- Sets the height of a foot-mounted reducer, so that its output shaft lines up with a wheel shaft. One goes between frame and foot on each side.
- It must be exchangeable without taking the reducer off or pulling its dowels.
- Datum: the row of fixings on one side of the foot, measured along that row from the output axis.
- Fixings: M16 screws at +85 and -85, a 12 mm dowel at -118.
- The foot reaches from -135 to +115 along the row, and 25 outward from it.
- Each screw is tightened to 190 N m.
- Mean height to fill: 2 mm; it differs from cart to cart.
- Under an indoor vehicle, unpainted.
- 480 a year.

To come out past standing screws and a dowel, the shim needs slots open to one side, like a comb. I give it 50 mm of width, centred on the row, and the foot's full 250 mm of length, so the foot is carried along its whole edge. The slots end in half rounds at the row: 18 wide for the screws and 13.5 for the dowel. Once the screws are slack, it slides straight out.

Two screws press with about 190 / (0.2 x 0.016) = 59 kN each. The slots leave some 10,900 mm2, so the pressure is 11 MPa, which doesn't trouble sheet.

I use stainless 304 because the shim stays bare: rust or paint would change the height that it is there to set. The drawn thickness is the 2 mm mean; the same outline is cut from thinner or thicker sheet as needed. Laser cutting and tumbling finish it, with corners of 5 mm.

The model, in FreeCAD:

```python
"""Reducer shim. It slides out to +x once the screws are slack, and is cut thinner or thicker to bring the coupling into line; its mean is drawn. x = 0 is the row of fixings and y = 0 the middle of the foot's length, so the output axis lies at y = 10."""

import FreeCAD as App
import Part
from FreeCAD import Vector

REDUCER_FOOT, REDUCER_FOOT_Y, REDUCER_SHIM = (220, 250, 25), -10, 2
REDUCER_BOLT_X = 85
REDUCER_BOLT_Y = 85
REDUCER_PIN_Y = -118
CLEAR = {3: 3.2, 5: 5.5, 6: 6.6, 8: 9, 10: 11, 12: 13.5, 16: 18}  # ISO 273, but for M16, where it has 17.5 (medium) and 18.5 (coarse)
SHIM_W = REDUCER_FOOT[0] - 2 * REDUCER_BOLT_X

shim = Part.makeBox(SHIM_W, REDUCER_FOOT[1], REDUCER_SHIM, Vector(-SHIM_W / 2, -REDUCER_FOOT[1] / 2, 0))
shim = shim.makeFillet(5, [e for e in shim.Edges if e.BoundBox.ZLength > REDUCER_SHIM / 2])

for y, width in ((REDUCER_BOLT_Y, CLEAR[16]), (-REDUCER_BOLT_Y, CLEAR[16]), (REDUCER_PIN_Y, CLEAR[12])):
    yc, r = y - REDUCER_FOOT_Y, width / 2
    # open at the -x edge, with its round end about x = 0
    a, b = Vector(-SHIM_W, yc - r, 0), Vector(0, yc - r, 0)
    c, d = Vector(0, yc + r, 0), Vector(-SHIM_W, yc + r, 0)
    slot = Part.Wire([
        Part.LineSegment(a, b).toShape(),
        Part.Arc(b, Vector(r, yc, 0), c).toShape(),
        Part.LineSegment(c, d).toShape(),
        Part.LineSegment(d, a).toShape(),
    ])
    shim = shim.cut(Part.Face(slot).extrude(Vector(0, 0, REDUCER_SHIM)))

result = shim
Part.show(result)
```
